- The fixed pivot on which a robot's counterbalance cylinder swings.
- Datum: a machined face on the iron column.
- Into the column: a bore of 40 mm, 70 mm deep. Its floor is a web 22 mm thick with a 22 mm hole, reachable from behind for an M16 screw.
- Out from the face: a spacer, a bearing of 40 mm bore and 28 mm width, and another spacer, together 50 mm long. The spacers are 50 mm across. This stack must be clamped tight against the face.
- Nothing supports the outer end.
- Load: 47.5 kN across the axis at the bearing's middle, 25 mm from the face, pulsing with each arm movement.
- It must come out for a bearing change.
- One per robot, 400 a year.

The pin is a cantilever. 47.5 kN at 25 mm bends it with 1,190 N m where it enters the column, and a solid 40 mm section there sees 189 MPa. Since that load pulses, I choose 42CrMo4, turned, hardened and ground to 39.98 mm.

A head 68 mm across and 8 mm thick covers the outer spacer. An M16 screw from behind the web draws the pin in, so head, spacers and bearing are clamped against the column. For this the shank is 119 mm long and not 120: it ends 1 mm before the bore's floor, and the screw's pull goes into the stack.

The thread is 30 mm deep and its hole ends 29 mm behind the column's face, so it does not weaken the bent section. A slim lead at the tip helps the pin through bearing and bore. For a bearing change, the arm is first stood upright and held there, and the cylinder's oil is let off, since even in that position it pulls on the pin with 24 kN. Then the screw comes out and the pin is driven forward.

The part in CadQuery (millimetres):

```python
"""Rear pin. z = 0 is the underside of its head, 50 mm out from the column's face; the shank points to -z."""

import cadquery as cq

PIN, SPAN = 40, 50  # the pin, and the width over both spacers
PIN_SEAT = 70
PIN_PLAY, PIN_HEAD, PIN_DRAW = 0.02, (68, 8), 1  # the rear pin ends short of its seat's floor, so that its screw clamps the bearing between the spacers
REAR_PIN_L = SPAN + PIN_SEAT - PIN_DRAW

TAP, PITCH, THREAD = 16, 2, 30
DRILL = TAP - PITCH
DEEP = THREAD + 3 * PITCH

r = (PIN - PIN_PLAY) / 2
head_r, head_h = PIN_HEAD[0] / 2, PIN_HEAD[1]

pin = (
    cq.Workplane("XZ")
    .polyline([
        (0, -REAR_PIN_L),
        (r - 1, -REAR_PIN_L),
        (r, 2 - REAR_PIN_L),
        (r, 0),
        (head_r, 0),
        (head_r, head_h - 1),
        (head_r - 1, head_h),
        (0, head_h),
    ])
    .close()
    .revolve(360, (0, 0, 0), (0, 1, 0))
)

# tapped hole in the shank's end, with the drill's point
hole = (
    cq.Workplane("XZ", origin=(0, 0, -REAR_PIN_L))
    .polyline([
        (0, -1),
        (TAP / 2, -1),
        (TAP / 2, THREAD),
        (DRILL / 2, THREAD),
        (DRILL / 2, DEEP),
        (0, DEEP + 0.3 * DRILL),
    ])
    .close()
    .revolve(360, (0, 0, 0), (0, 1, 0))
)

result = pin.cut(hole)
```
